Please design the lid of a servo's gearbox, which also hangs the servo in its tray. Datum: middle shaft, lower seam z = 0; mm.

It closes a 65.8 × 30 deck with a 1.5 high lip set 1.6 in; along both sides the lip is left out from x = −11 to 26.3. Four 2.5 screws rise at (±29.1, ±11.2) to z = 8; the deck has two 1.6 pilot holes at (−8.5, ±11.8).

It holds the upper shaft ends:
- x = −17.5: bearing 12 across, 3.5 wide, from z = 12.15; 560 N.
- x = 0: bush 5 across, z = 12.05 to 15.05, with a 3 pin through it up to 15.35; 400 N.
- x = 15.2: bush 5 across, z = 13.3 to 15.8.

Wheels to clear: 26 across at x = −17.5, up to 8.5; 25.8 at x = 0, up to 11.75; 25 at x = 15.2, up to 3.7, with a 16.5 drum on it up to 8.2. A 2.5 pin on the wheel at x = −17.5, radius 10, z = 8.5 to 12, must stop 100° either side of the −x direction, at 610 N.

Tray: 6 mm rubber mounts on 75 × 17, face at z = 0.3. A 7.9 spline comes out; its horn turns above z = 18. Tools open straight.

Three shaft ends, a stop and the mounting ears in one piece call for a moulding. PA6-GF30 is stiff enough with 1.5 mm side walls and a 2 mm roof. The mould parts at the ears' underside, and every hole runs along its pull.

The bearing sits in a boss 15.6 mm across and the bushes in 8.4 mm bosses. Ribs 1.2 mm thick tie the three to each other and both bushes to the sides, because the gear forces push them sideways and apart.

The stop pin lands in cupped ribs 3 mm thick. It presses them with about 610 / (2.5 × 2.9) = 84 MPa, so each has a 3.6 mm wide buttress back to the boss of a top screw. Those screws run down through half columns placed between the wheels.

The ears are 4 mm thick. The foot of a 2.5 mm radius, 0.4 mm high at the wall, and a gusset lead each into the end wall. The roof falls away from its highest part toward both ends, but keeps enough depth at the corners for the case screws.

The part in CadQuery (millimetres):

```python
"""Top cover."""

import math
import cadquery as cq

LENGTH, WIDTH, HEIGHT, CORNER_R = 65.8, 30, 57.4, 1
BOTTOM_H, CASE_H, DECK_H = 5.5, 30, 5
SEAM = BOTTOM_H + CASE_H + DECK_H  # the deck's top face: zero for deck, top cover and gears
DRAFT = 0.6
LEAD_IN = 0.3
WALL, INSIDE_R = 1.8, 0.6  # wall round the bearing, and radius inside the roof's edges
REBATE_R = 1.5
OUTPUT_X, MOTOR_X = -17.5, 15.2  # shaft lines, from the middle shaft
CASE_SCREW_X = 29.1
CASE_SCREW_Y = 11.2
CASE_SCREW_PILOT = 2
CORNER_BOSS_R = 2.8
TOP_SCREW_X, TOP_SCREW_Y, TOP_SCREW_Z, TOP_SCREW_BORE = -8.5, 11.8, 15.2, 4.2
SMALL_SCREW_HOLE = 2.4
ROOF = HEIGHT - SEAM
GABLE_FRONT, GABLE_PEAK, GABLE_REAR = 11.8, 16.7, 9.2
BLOCK_W, BLOCK_DRAFT, BLOCK_FRONT, BLOCK_REAR, FRONT_RAMP, REAR_RAMP = 25.2, 3, -24, 21, 33, 41
EDGE_R = 0.4
RING_D, RING_H, RING_R, SPLINE_HOLE = 13.2, 0.4, 0.3, 8.6
EAR_SPAN, EAR_Z, EAR_T, EAR_R, EAR_BLEND, SLOT_R = 82.4, 0.3, 4, 0.8, 2.5, 0.4
MOUNT_X, MOUNT_Y, MOUNT_D, MOUNT_SLOT = 75, 17, 6, 3.4  # giant-scale servo pattern, for rubber mounts
GUSSET_L, GUSSET_H, GUSSET_T = 4.8, 3, 1.5
LABEL_X, LABEL_L, LABEL_W, LABEL_T, LABEL_R = 5.4, 20.4, 16.4, 0.2, 1.5
COVER_WALL, ROOF_WALL = 1.5, 2
STOP_ANGLE, STOP_CUP_R, STOP_RIB_T, STOP_BUTTRESS_W = 100, 1.4, 3, 3.6  # the stop pin seats in a buttressed rib 10 degrees past each end of travel
LIP_H = 1.5
LIP_T = 1.2
GEAR_ROOM = 0.3  # between tooth tips and the housing
END_PLAY = 0.05
TOP_PLAY = 0.1
FIRST_Z = 0.4
FIRST_PINION_W = 3.8
SECOND_Z = 2.2
SECOND_PINION_W = 7.1  # it reaches past the third wheel, so that the resultant of its two tooth forces lies inside its bore
DRUM_H = 6
DRUM_WEB = 2.1
THIRD_PINION_W = 7.5
HUB_H = 0.2
OUTPUT_Z, OUTPUT_WHEEL_W = 2.2, 6.3
SECOND_PINION_Z = SECOND_Z + DRUM_H - DRUM_WEB
GEAR_TOP = FIRST_Z + FIRST_PINION_W + END_PLAY + THIRD_PINION_W
BOSS_Z = GEAR_TOP + HUB_H + 2 * TOP_PLAY  # underside of the top cover's bosses and of the upper bearing
SHAFT_D, SHAFT_L = 3, 18  # the middle pin, for first and third gear: 550 MPa of bending at stall, with no shoulder and no turning under load
BUSH_D = 5
BUSH_L = 3
PIN_BUSH_L = 2.5
BUSH_BOSS_D = 8.4
BEARING_D = 12
BEARING_W = 3.5
RING_RELIEF_D = 10.6
RING_RELIEF_H = 0.3
COVER_SEAT_D = BEARING_D + 0.02
BEARING_FLOAT = 0.05  # play over the upper bearing: small, so that the bearing soon takes a pull on the horn
STOP_PIN_R = 10
STOP_PIN_D = 2.5
STOP_PIN_L = 8
STOP_PIN_DEPTH = 4.5
SIDES = (1, -1)
CORNERS = [(a * CASE_SCREW_X, b * CASE_SCREW_Y) for a in SIDES for b in SIDES]
TOP_SCREWS = [(TOP_SCREW_X, side * TOP_SCREW_Y) for side in SIDES]
DECK_BUSH_Z, COVER_BUSH_Z = FIRST_Z - END_PLAY - BUSH_L, GEAR_TOP + HUB_H + TOP_PLAY
PIN_BUSH_Z = SECOND_PINION_Z + SECOND_PINION_W + TOP_PLAY
STOP_PIN_Z = OUTPUT_Z + OUTPUT_WHEEL_W - STOP_PIN_DEPTH


def level(z, x=0, y=0):
    return cq.Workplane("XY", origin=(x, y, z))


def rise(run, angle):
    return run * math.tan(math.radians(angle))


def rounded(length, width, radius):
    return cq.Sketch().rect(length, width).vertices().fillet(radius).reset()


def flared(z, x, y, length, width, height):
    """A sharp-cornered block that widens upward by the draft."""
    spread = 2 * rise(height, DRAFT)
    return (
        level(z, x, y)
        .rect(length, width)
        .workplane(offset=height)
        .rect(length + spread, width + spread)
        .loft(ruled=True)
    )


def bore(z, sizes, x, y=0):
    """A stepped hole at x, y: sizes are (radius, depth) from the mouth at z; it runs up."""
    return (
        cq.Workplane("XZ", origin=(x, y, z))
        .polyline([(0, 0), *sizes, (0, sizes[-1][1])])
        .close()
        .revolve(360, (0, 0, 0), (0, 1, 0))
    )


def led_in(d, depth, edge=LEAD_IN):
    return [(d / 2 + edge, 0), (d / 2, edge), (d / 2, depth)]


def cored(d, depth, edge=LEAD_IN):
    """A deep moulded hole: it has its size at half its depth, and widens toward its mouth."""
    draft = rise(depth / 2, DRAFT)
    return [(d / 2 + draft + edge, 0), (d / 2 + draft, edge), (d / 2 - draft, depth)]


def gabled(drop, inset, radius):
    """The top cover's body under its gabled roof."""
    end = LENGTH / 2
    above = (
        cq.Workplane("XZ")
        .polyline([
            (-end, GABLE_FRONT - drop),
            (TOP_SCREW_X, GABLE_PEAK - drop),
            (end, GABLE_REAR - drop),
            (end, ROOF + 1),
            (-end, ROOF + 1),
        ])
        .close()
        .extrude(WIDTH, both=True)
    )
    return (
        level(0)
        .placeSketch(rounded(LENGTH - 2 * inset, WIDTH - 2 * inset, radius))
        .extrude(ROOF, taper=DRAFT)
        .cut(above)
        .edges()
        .filter(lambda e: e.BoundingBox().zmin > 1 and abs(e.Center().x - TOP_SCREW_X) > 1)
        .fillet(INSIDE_R if drop else EDGE_R)
    )


def raised_block(drop):
    """The flat-topped block on the roof, with a ramp at each end."""
    top, foot = ROOF - drop, GABLE_REAR - 1 - drop
    front, rear = BLOCK_FRONT + rise(drop, FRONT_RAMP / 2), BLOCK_REAR - rise(drop, REAR_RAMP / 2)
    toe = LENGTH / 2 - 0.6 - drop
    half_foot = BLOCK_W / 2 - drop + rise(top - foot, BLOCK_DRAFT)
    half_top = half_foot - rise(top - foot + 1, BLOCK_DRAFT)
    section = (
        cq.Workplane("YZ")
        .polyline([(-half_foot, foot), (half_foot, foot), (half_top, top + 1), (-half_top, top + 1)])
        .close()
        .extrude(LENGTH, both=True)
    )
    return (
        cq.Workplane("XZ")
        .polyline([
            (-toe, foot),
            (rear + rise(top - foot, 90 - REAR_RAMP), foot),
            (rear, top),
            (front, top),
            (-toe, top - rise(front + toe, FRONT_RAMP)),
        ])
        .close()
        .extrude(WIDTH, both=True)
        .intersect(section)
        .edges()
        .filter(lambda e: e.BoundingBox().zmax > top - 0.01)
        .fillet(INSIDE_R if drop else EDGE_R)
    )


def ears():
    both = (
        level(0)
        .placeSketch(rounded(EAR_SPAN, WIDTH, EAR_R))
        .extrude(EAR_Z + EAR_T + EAR_BLEND, taper=DRAFT)
        .cut(cq.Workplane().box(EAR_SPAN + 1, WIDTH + 1, 2 * EAR_Z))
    )
    # their upper faces sweep up into the cover's ends
    sweep_x = LENGTH / 2 - CORNER_R - 0.2 + ROOF / 2
    sweeps = (
        level(EAR_Z + EAR_T)
        .pushPoints([(side * sweep_x, 0) for side in SIDES])
        .box(ROOF, 2 * WIDTH, ROOF, centered=(True, True, False))
        .edges("|Y")
        .fillet(EAR_BLEND)
    )
    slot_l = EAR_SPAN - MOUNT_X
    keyhole = (
        cq.Sketch()
        .circle(MOUNT_D / 2)
        .push([(slot_l / 2, 0)])
        .rect(slot_l, MOUNT_SLOT)
        .reset()
        .clean()
        .vertices("<X")
        .fillet(SLOT_R)
        .reset()
    )
    slots = (
        level(EAR_Z, MOUNT_X / 2, MOUNT_Y / 2)
        .placeSketch(keyhole)
        .extrude(EAR_T, taper=-DRAFT)
        .mirror("XZ", (0, 0, 0), union=True)
        .mirror("YZ", (0, 0, 0), union=True)
    )
    root = LENGTH / 2 - 1
    gussets = (
        cq.Workplane("XZ")
        .polyline([
            (root, EAR_T),
            (root + 1 + GUSSET_L, EAR_T),
            (root + 1 + GUSSET_L, EAR_Z + EAR_T),
            (root, EAR_Z + EAR_T + GUSSET_H * (1 + 1 / GUSSET_L)),
        ])
        .close()
        .extrude(GUSSET_T / 2, both=True)
        .mirror("YZ", (0, 0, 0), union=True)
    )
    return both.cut(sweeps).cut(slots).union(gussets)


def gear_room():
    """The hollow of the top cover, less its bosses and ribs."""
    room = gabled(ROOF_WALL, COVER_WALL, REBATE_R).union(raised_block(ROOF_WALL))
    track_r, track_h = STOP_PIN_R + STOP_PIN_D / 2 + GEAR_ROOM, STOP_PIN_Z + STOP_PIN_L + GEAR_ROOM
    room = room.union(bore(0, [(track_r, 0), (track_r, track_h - rise(0.6, FRONT_RAMP)), (track_r - 0.6, track_h)], OUTPUT_X))  # the stop pin's way under the ramp

    corner_l = LENGTH / 2 - CASE_SCREW_X + CORNER_BOSS_R
    corner_w = WIDTH / 2 - CASE_SCREW_Y + CORNER_BOSS_R
    screw_corners = (
        level(LIP_H, LENGTH / 2, WIDTH / 2)
        .placeSketch(rounded(2 * corner_l, 2 * corner_w, CORNER_BOSS_R))
        .extrude(ROOF, taper=-DRAFT)
        .mirror("XZ", (0, 0, 0), union=True)
        .mirror("YZ", (0, 0, 0), union=True)
    )
    room = room.cut(screw_corners)
    room = room.cut(level(BOSS_Z, OUTPUT_X).circle(BEARING_D / 2 + WALL).extrude(ROOF, taper=-DRAFT))
    for x, z in ((0, COVER_BUSH_Z), (MOTOR_X, PIN_BUSH_Z)):
        room = room.cut(level(z + TOP_PLAY, x).circle(BUSH_BOSS_D / 2).extrude(ROOF, taper=-DRAFT))

    # ribs that tie the three seats to each other and to the sides
    rib_z = PIN_BUSH_Z + GEAR_ROOM
    room = room.cut(level(rib_z, (OUTPUT_X + MOTOR_X) / 2).rect(MOTOR_X - OUTPUT_X, LIP_T).extrude(ROOF, taper=-DRAFT))
    room = room.cut(level(rib_z).pushPoints([(0, 0), (MOTOR_X, 0)]).rect(LIP_T, WIDTH).extrude(ROOF, taper=-DRAFT))

    # bosses of the top screws
    reach = WIDTH - 2 * TOP_SCREW_Y
    room = room.cut(
        level(BOSS_Z)
        .pushPoints([(TOP_SCREW_X, side * WIDTH / 2) for side in SIDES])
        .slot2D(reach + TOP_SCREW_BORE + 2, TOP_SCREW_BORE + 2, 90)
        .extrude(ROOF, taper=-DRAFT)
    )
    # half columns that carry them down to the deck, between the wheels
    for side in SIDES:
        room = room.cut(flared(0, TOP_SCREW_X, side * WIDTH / 2, TOP_SCREW_BORE, reach, BOSS_Z + 1))

    # stop ribs, cupped for the pin and buttressed against the top screws' bosses
    stop_x, stop_y = OUTPUT_X - STOP_PIN_R * math.cos(math.radians(STOP_ANGLE)), STOP_PIN_R * math.sin(math.radians(STOP_ANGLE))
    stop_z = OUTPUT_Z + OUTPUT_WHEEL_W + GEAR_ROOM
    rib_x = stop_x + 0.5 + STOP_RIB_T / 2
    buttress_end = TOP_SCREW_X - 1.8
    buttress = flared(stop_z, (rib_x + buttress_end) / 2, stop_y + 0.4, buttress_end - rib_x, STOP_BUTTRESS_W, ROOF)
    cup = level(stop_z, stop_x, stop_y).circle(STOP_CUP_R).extrude(ROOF, taper=DRAFT)
    stop_ribs = (
        flared(stop_z, rib_x, WIDTH / 2, STOP_RIB_T, WIDTH - BEARING_D - 1, ROOF)
        .union(buttress)
        .cut(cup)
        .mirror("XZ", (0, 0, 0), union=True)
    )
    return room.cut(stop_ribs)


def make_top_cover():
    cover = gabled(0, 0, CORNER_R).union(raised_block(0)).union(ears())
    # ring round the spline
    ring = level(ROOF - 1, OUTPUT_X).circle(RING_D / 2).extrude(1 + RING_H).faces(">Z").edges().fillet(RING_R)
    label = (
        level(ROOF - LABEL_T, LABEL_X)
        .placeSketch(rounded(LABEL_L + 0.2, LABEL_W + 0.2, LABEL_R + 0.1))
        .extrude(LABEL_T)
    )
    cover = cover.union(ring).cut(label).cut(gear_room())

    shoulder = BEARING_W + BEARING_FLOAT
    seat = led_in(COVER_SEAT_D, shoulder) + [(RING_RELIEF_D / 2, shoulder), (RING_RELIEF_D / 2, shoulder + RING_RELIEF_H)]
    cover = cover.cut(bore(BOSS_Z, seat + [(SPLINE_HOLE / 2, shoulder + RING_RELIEF_H), (SPLINE_HOLE / 2, ROOF)], OUTPUT_X))
    depth, pin_end = BUSH_L - TOP_PLAY, DECK_BUSH_Z + SHAFT_L + GEAR_ROOM - BOSS_Z
    cover = cover.cut(bore(BOSS_Z, led_in(BUSH_D, depth) + [(SHAFT_D / 2 + 0.2, depth), (SHAFT_D / 2 + 0.2, pin_end)], 0))
    cover = cover.cut(bore(PIN_BUSH_Z + TOP_PLAY, led_in(BUSH_D, PIN_BUSH_L - TOP_PLAY), MOTOR_X))
    for x, y in CORNERS:  # pilot holes, as deep as the roof allows
        cover = cover.cut(bore(LIP_H, cored(CASE_SCREW_PILOT, (GABLE_FRONT - 1 if x < 0 else GABLE_REAR - 0.7) - LIP_H), x, y))
    for x, y in TOP_SCREWS:
        cover = cover.cut(bore(0, [*cored(SMALL_SCREW_HOLE, TOP_SCREW_Z, 0.1), (TOP_SCREW_BORE / 2, TOP_SCREW_Z), (TOP_SCREW_BORE / 2, ROOF + 1)], x, y))
    return cover


result = make_top_cover()
```
